The cap closes a 1 mL freezer vial by screwing into its mouth. Take the tube's rim as datum, cap closed.

- The neck's bore is 11.0 mm at 0.5 mm down and 10.85 mm at 7.9 mm, then narrows to 9.8 mm over the next 1 mm.
- Its rib is right-hand, one start, 3 mm pitch. The crest is 9.8 mm across and 0.85 mm wide, with 15-degree flanks. Its centreline starts 2.05 mm down.
- A soft ring, moulded onto the cap, fills the 1.6 mm above the rim. It needs rigid backing and must not spin on the cap. Ring and pressure push the cap up with 28 N.

Gloved fingers, or a driver from above, apply up to 100 N mm. A clip-in colour marker is also wanted; driver and marker will be made to suit. The closed vial enters 12.7 mm holes, with 15.6 mm of height above the rim. It sees -196 °C in storage and 121 °C in an autoclave. We need 5 million a year.

Most polyethylenes soften too near 121 °C, so I use medical PP, injection moulded, with the soft ring as a second shot.

The plug is 10.7 mm across and 8 mm long, which stops 0.44 mm short of the neck's step: the ring tightens first. The groove has a 9.6 mm floor and leaves the rib 0.3 mm of axial play. It stops below a plain collar, on which the second mould can shut.

A hollow from below keeps the plug's wall under 1.6 mm, which limits sink marks. Under the groove the wall is 0.9 mm, and 28 N over π × 8.7 × 0.9 = 25 mm² is only 1.1 MPa.

An eight-sided stem, 9.6 mm across flats, keys the ring under a shoulder 12.1 mm across. The head carries four arches raised by 0.15 mm for fingers and a socket with six round ribs for the driver. A 1.4 mm web closes the socket's floor. The marker snaps under a bead at the top.

The part in build123d (millimetres):

```python
"""Cap."""

from math import radians, tan
from build123d import *

HEIGHT = 42.8
EDGE, BLEND, LEAD_IN = 0.1, 0.3, 0.5
TUBE_D, TUBE_H = 12.5, 34.4  # cryovial: goes into a cryovial hole of 12.7 to 13.8
PLUG_D = 10.7
NECK_BORE = 11
PITCH, FLANK = 3, 15
GROOVE_D, GROOVE_W = 9.6, 1.1  # floor of the groove in the plug
START_DROP, START_AT = 1.9, 180  # closed, the groove's centreline lies so far under the rim where the rib starts, at this angle round the tube
OVERRUN = 60  # degrees of groove that are left when the seal is tight
CAP_H, PLUG_L, CAP_AT = HEIGHT - TUBE_H, 8, 56
NOSE_D, NOSE_H = 9.5, 0.4  # chamfer on the plug's end, down past the thread's root
HEAD_D, HEAD_TOP_D, HEAD_R = 12.1, 11.9, 0.5
GRIP_W, GRIP_H, GRIP_TOP_D = 4.9, 6.4, 12.2  # four raised arches
CROWN_D, CROWN_TOP_D, CROWN_H = 10.8, 10.3, 0.9
INSERT_D, INSERT_H = 9, 0.3  # seat for the rim of a colour insert
CATCH_D, CATCH_H = 8.8, 0.7  # bead that the insert snaps under, and its height over the seat's floor
SOCKET_D, SOCKET_DEPTH = 7.8, 7  # for a decapper's six-lobed driver, to no standard
LOBES, LOBE_D, LOBE_CLEAR_D = 6, 2, 6.3
WEB, HOLLOW_D, DRAFT = 1.4, 7.8, 1
SHOULDER_Z, FLOOR_Z = CAP_H - CROWN_H, CAP_H - SOCKET_DEPTH
BAND_D = 12.4
BAND_H = 1.6
SEAT_AF, SEAT_SIDES = 9.6, 8  # floor of the groove that keys the seal to the cap, across its flats


def revolved(points, blends=None):
    """A solid of revolution through (r, z) points; blends gives the radius at a point's index."""
    with BuildPart() as solid:
        with BuildSketch(Plane.XZ) as outline:
            with BuildLine():
                Polyline(points, close=True)
            make_face()
            for index, radius in (blends or {}).items():
                fillet(outline.vertices().sort_by_distance(points[index])[0], radius)
        revolve(axis=Axis.Z)
    return solid.part


def thread(minor_d, width, top, angle, turns):
    """Half turns of a trapezoid that widens outward from minor_d, winding down from top at angle."""
    r, depth = minor_d / 2, (NECK_BORE - minor_d) / 2 + EDGE
    base = width + 2 * depth * tan(radians(FLANK))
    with BuildPart() as half_turn:
        with BuildLine():
            Helix(PITCH, PITCH / 2, r)
        with BuildSketch(Plane.XZ):
            Polygon((r, width / 2), (r, -width / 2), (r + depth, -base / 2), (r + depth, base / 2), align=None)
        sweep(is_frenet=True)
    return [Location((0, 0, top - k * PITCH / 2), angle - k * 180) * half_turn.part
            for k in range(1, round(2 * turns) + 1)]


def head():
    """The cap above its seal, still solid: head, grips and crown."""
    with BuildPart() as solid:
        for plane in (Plane.XZ, Plane.YZ):
            with BuildSketch(plane):
                SlotOverall(2 * GRIP_H, GRIP_W, rotation=90)
            extrude(amount=TUBE_D, both=True)
        add(revolved([(0, BAND_H), (BAND_D / 2, BAND_H), (GRIP_TOP_D / 2, SHOULDER_Z), (0, SHOULDER_Z)]), mode=Mode.INTERSECT)
        add(revolved([(0, BAND_H), (HEAD_D / 2, BAND_H), (HEAD_TOP_D / 2, SHOULDER_Z), (CROWN_D / 2, SHOULDER_Z),
                      (CROWN_TOP_D / 2, CAP_H), (0, CAP_H)], {2: HEAD_R, 4: EDGE}))
    return solid.part


def seat():
    """The eight-sided stem between head and plug, round which the seal is moulded."""
    with BuildPart() as solid:
        with BuildSketch():
            RegularPolygon(SEAT_AF / 2, SEAT_SIDES, major_radius=False, rotation=180 / SEAT_SIDES)
        extrude(amount=BAND_H)
    return solid.part


def plug():
    """The plug, still solid and plain; its chamfer makes the thread start as a ramp."""
    return revolved([(0, -PLUG_L), (NOSE_D / 2, -PLUG_L), (PLUG_D / 2, NOSE_H - PLUG_L), (PLUG_D / 2, 0), (0, 0)])


def socket():
    """The room in the head: the insert's seat with its catch, over the six-lobed drive."""
    taper = (SHOULDER_Z - FLOOR_Z) * tan(radians(DRAFT))
    lobe = revolved([(0, FLOOR_Z), (LOBE_D / 2 + taper, FLOOR_Z), (LOBE_D / 2, SHOULDER_Z), (0, SHOULDER_Z)], {2: LEAD_IN})
    with BuildPart() as room:
        add(revolved([(0, FLOOR_Z), (SOCKET_D / 2 - taper, FLOOR_Z), (SOCKET_D / 2, SHOULDER_Z), (INSERT_D / 2, SHOULDER_Z),
                      (INSERT_D / 2, SHOULDER_Z + INSERT_H), (CATCH_D / 2, SHOULDER_Z + CATCH_H),
                      ((INSERT_D + EDGE) / 2, CAP_H), (0, CAP_H)], {1: BLEND, 5: EDGE}))
        with PolarLocations((LOBE_CLEAR_D + LOBE_D) / 2, LOBES):
            add(lobe, mode=Mode.SUBTRACT)
    return room.part


def hollow():
    """The room in the plug, under the web."""
    roof = FLOOR_Z - WEB
    taper = (roof + PLUG_L) * tan(radians(DRAFT))
    return revolved([(0, -PLUG_L), (HOLLOW_D / 2, -PLUG_L), (HOLLOW_D / 2 - taper, roof), (0, roof)], {2: WEB / 2})


with BuildPart() as cap:
    add([head(), seat(), plug()])
    add([socket(), hollow()], mode=Mode.SUBTRACT)
    # The groove runs out at the plug's end and stops under a plain collar
    top = PITCH * OVERRUN / 360 - START_DROP
    for half_turn in thread(GROOVE_D, GROOVE_W, top, START_AT + OVERRUN - CAP_AT, PLUG_L / PITCH):
        add(half_turn, mode=Mode.SUBTRACT)

result = cap.part
```
